A carrier's deck is in two covers that meet with a 2 mm gap, under a fixed bar that leaves 5 mm above them, so nobody can tread there. Something must span the hull's opening below that gap, carry a seal and let each cover come off with screws from above. From the middle of the gap and the hull's centreline, the opening is 257 mm to each side as far as 24 mm behind the gap, and 185 mm beyond.

The front cover has M6 screws 21 mm in front, at 78 and 234 mm each side; the rear one 21 mm behind, at 57 and 171. The covers lie 3 mm above the surrounding frame. It gets wet; 200 a year.

No one can stand on the joint, so this strip only has to stay flat against the squeeze of a seal. I hang it from the rear cover by four screws, and the front cover screws down into it. It then leaves the hull together with the rear cover, and nothing is fixed across the opening.

It is a flat laser-cut strip of 3.04 mm 5052 aluminium, 60 mm from front to back. Its outline follows the opening with 1 mm of clearance, including the step behind the gap, so it drops in with its top level with the frame and the seal meets one plane.

Eight 8.7 mm holes take press-in M6 nuts, because no hand reaches underneath once the covers are on. The holes lie 9 mm from the long edges, which leaves about 4.6 mm of metal beside each hole.

The model, in build123d:

```python
"""Deck bridge. Hangs from the rear cover and carries the seal under the gap.

x = 0 is the hull's centreline; y runs to the rear, with the middle of the gap at y = 352 (SEAM_Y); z = 0 is the strip's underside.
"""

import math
from build123d import *

GA11 = 3.04
HULL_X = 295
LAP = 17
CLINCH_HOLE = 8.7
HATCH_W = 452
DECK_X, DECK_NEAR, DECK_STEP, DECK_TONGUE_X, DECK_FAR = 274, -50, 393, 202, 470
DECK_NOTCH = 6
SEAM_Y = 352
SEAM_SCREW_Y = 21
BRIDGE_W = 60
SEAM_SCREWS = [(x, SEAM_Y - SEAM_SCREW_Y) for x in (-234, -78, 78, 234)]
BRIDGE_SCREWS = [(x, SEAM_Y + SEAM_SCREW_Y) for x in (-171, -57, 57, 171)]


def outline(*corners):
    """A polygon; a corner's third number is its radius."""
    with BuildSketch(mode=Mode.PRIVATE) as shape:
        Polygon(*[c[:2] for c in corners], align=None)
        for radius in sorted({c[2] for c in corners if len(c) > 2}):
            fillet([v for v in shape.vertices() if any(c[2:] == (radius,) and math.dist(c[:2], (v.X, v.Y)) < 1e-4 for c in corners)], radius)
    return shape.sketch


def holes(diameter, places):
    """Round holes in the open sketch."""
    with Locations(*places):
        Circle(diameter / 2, mode=Mode.SUBTRACT)


def deck_outline(inset=0):
    corners = [(HATCH_W / 2, DECK_NEAR), (HATCH_W / 2, DECK_NOTCH), (DECK_X, DECK_NOTCH), (DECK_X, DECK_STEP), (DECK_TONGUE_X, DECK_STEP), (DECK_TONGUE_X, DECK_FAR)]
    half = [(x - inset, y + inset if y < SEAM_Y else y - inset, 8) for x, y in corners]
    return outline(*half, *[(-x, y, r) for x, y, r in half[::-1]])


inset = LAP + 1
hole = CLINCH_HOLE
thickness = GA11

with BuildPart() as strip:
    with BuildSketch():
        add(deck_outline(inset))
        with Locations((0, SEAM_Y)):
            Rectangle(2 * HULL_X, BRIDGE_W, mode=Mode.INTERSECT)
        holes(hole, SEAM_SCREWS + BRIDGE_SCREWS)
    extrude(amount=thickness)

result = strip.part
```
